A welding cell stands on a welded tube base. This plate is the walking surface over its near rear quarter. Datum: the waist axis, x forward, y to the far side, in mm.

- Corners, set by the base and the neighbouring plates: (-1010, 0), (-1010, -560), (-795, -1362), (-370, -1248), (-438, -997), (-70, -593), (216, -516), (216, -216), (-216, -216), (-216, 0).
- It lies on 60 mm wide tubes, with clear bays up to about 500 mm wide, and is welded to them and to the deck plates beside it. Its edge from (-216, -216) to (216, -216) has no tube under it for 372 mm between two ribs; it lies 1 mm from the pedestal's pad, which is 24 mm thick.
- A column's pad, 420 × 512, needs a flat seat centred on (-648, -1053), with its short side turned 15° from x.
- It carries a person, 1 kN on one spot, and mustn't be slippery in dust and spatter.
- 60 a year.

The plate needs grip where people walk, and flat metal where a column stands and where seams are welded. Rolled tread plate has its pattern everywhere and would have to be ground away. So this is plain S235 sheet, parted and embossed on a turret punch, which puts each tread where it is wanted.

4 mm is enough inside the bays: 1 kN in the middle of a 500 mm bay sags it about 0.0116 × 1,000 × 500² / 1.23 × 10⁶ = 2.4 mm if the edges could tilt, and less with them welded down.

It wouldn't be enough at the edge beside the pedestal's pad if that were left free. There, 1 kN midway between the ribs would sag it up to 0.059 × 1,000 × 372² / (1.23 × 10⁶) = 6.6 mm, and bring it near its yield stress. So this edge is welded to the side of the pad, from above and before the pedestal is set down: 4 mm fillets, 40 mm long, every 100 mm. The pad carries the edge, and 4 mm sheet does here too.

The treads are 28 × 5.5 mm on top and 1.5 mm high, with 45° flanks. They stand on a 45 mm grid and turn 45° left and right by turns, so that a shoe grips in every direction. Their centres keep 26 mm from every edge and from the pad, which leaves about 10 mm of flat sheet for the welds.

CAD program (CadQuery, mm):

```python
"""Near deck."""

import math
import cadquery as cq

V_ANGLE = 15  # of each station to the middle line
TAIL_AT = (1330, 523)  # middle of a tailstock's outer face; along a station, s runs from there and t across
DECK_T = 4
TREAD, TREAD_PITCH, TREAD_EDGE = (28, 5.5, 1.5), 45, 26
DECK_EDGE = [(-2270, 570), (-2270, -260), (-1830, -260), (-1830, 0), (-1370, 295), (-850, 295), (-290, -60), (-290, -260), (60, -260), (60, 265)]  # s, t
PEDESTAL_PAD = 430  # the deck's edge along its side is stitch-welded to it
DECK_SEAM = PEDESTAL_PAD / 2 + 1  # x of the seam between the deck plates, and half the opening
HEAD_FACE = -1870
HEAD_L = 340
HEAD_MID = HEAD_FACE - HEAD_L / 2
HEAD_PAD = (420, 512)
HEAD_SOLE_S = HEAD_MID - 8
TAIL_L = 230
TAIL_PAD = (334, 504)


def sin(angle):
    return math.sin(math.radians(angle))


def cos(angle):
    return math.cos(math.radians(angle))


def tan(angle):
    return math.tan(math.radians(angle))


def turn2(points, angle, x=0, y=0):
    return [(x + u * cos(angle) - v * sin(angle), y + u * sin(angle) + v * cos(angle)) for u, v in points]


def outline(points):
    return cq.Workplane("XY").polyline(points).close()


def in_cell(s, t):
    """A point of the near station in the cell's x and y."""
    return turn2([(s, t)], V_ANGLE, TAIL_AT[0], -TAIL_AT[1])[0]


EDGE = [in_cell(*p) for p in DECK_EDGE]
SEAM_Y = EDGE[4][1] + (DECK_SEAM - EDGE[4][0]) * tan(V_ANGLE)
REAR_DECK = [(EDGE[0][0], 0), *EDGE[:5], (DECK_SEAM, SEAM_Y), (DECK_SEAM, -DECK_SEAM), (-DECK_SEAM, -DECK_SEAM), (-DECK_SEAM, 0)]
PADS = [(in_cell(HEAD_SOLE_S, 0), V_ANGLE, HEAD_PAD), (in_cell(-TAIL_L / 2, 0), V_ANGLE, TAIL_PAD), ((0, 0), 0, (PEDESTAL_PAD, PEDESTAL_PAD))]


def on_pad(x, y):
    return any(all(abs(u) < size / 2 + TREAD_EDGE for u, size in zip(turn2([(x - at[0], -abs(y) - at[1])], -angle)[0], pad)) for at, angle, pad in PADS)


def treads(points):
    """Middle and turn of each tread of a deck plate; they keep clear of its edges and of the pads."""
    field = outline(points).offset2D(-TREAD_EDGE, "intersection").extrude(1, both=True).solids().val()
    reach = range(-36, 36)
    spots = [(TREAD_PITCH * i, TREAD_PITCH * (j + 0.5), 45 * (-1) ** abs(i + j)) for i in reach for j in reach]
    return [(x, y, angle) for x, y, angle in spots if field.isInside(cq.Vector(x, y, 0)) and not on_pad(x, y)]


def make_deck(points):
    length, width, high = TREAD
    tread = cq.Workplane("XY").rect(length + 2 * high, width + 2 * high).extrude(high, taper=45).solids().val()
    spots = [cq.Location(cq.Vector(x, y, 0), cq.Vector(0, 0, 1), angle) for x, y, angle in treads(points)]
    pattern = cq.Workplane("XY").pushPoints(spots).eachpoint(lambda loc: tread.moved(loc))
    return outline(points).extrude(DECK_T).union(pattern.translate((0, 0, DECK_T))).cut(pattern)


result = make_deck(REAR_DECK)
```
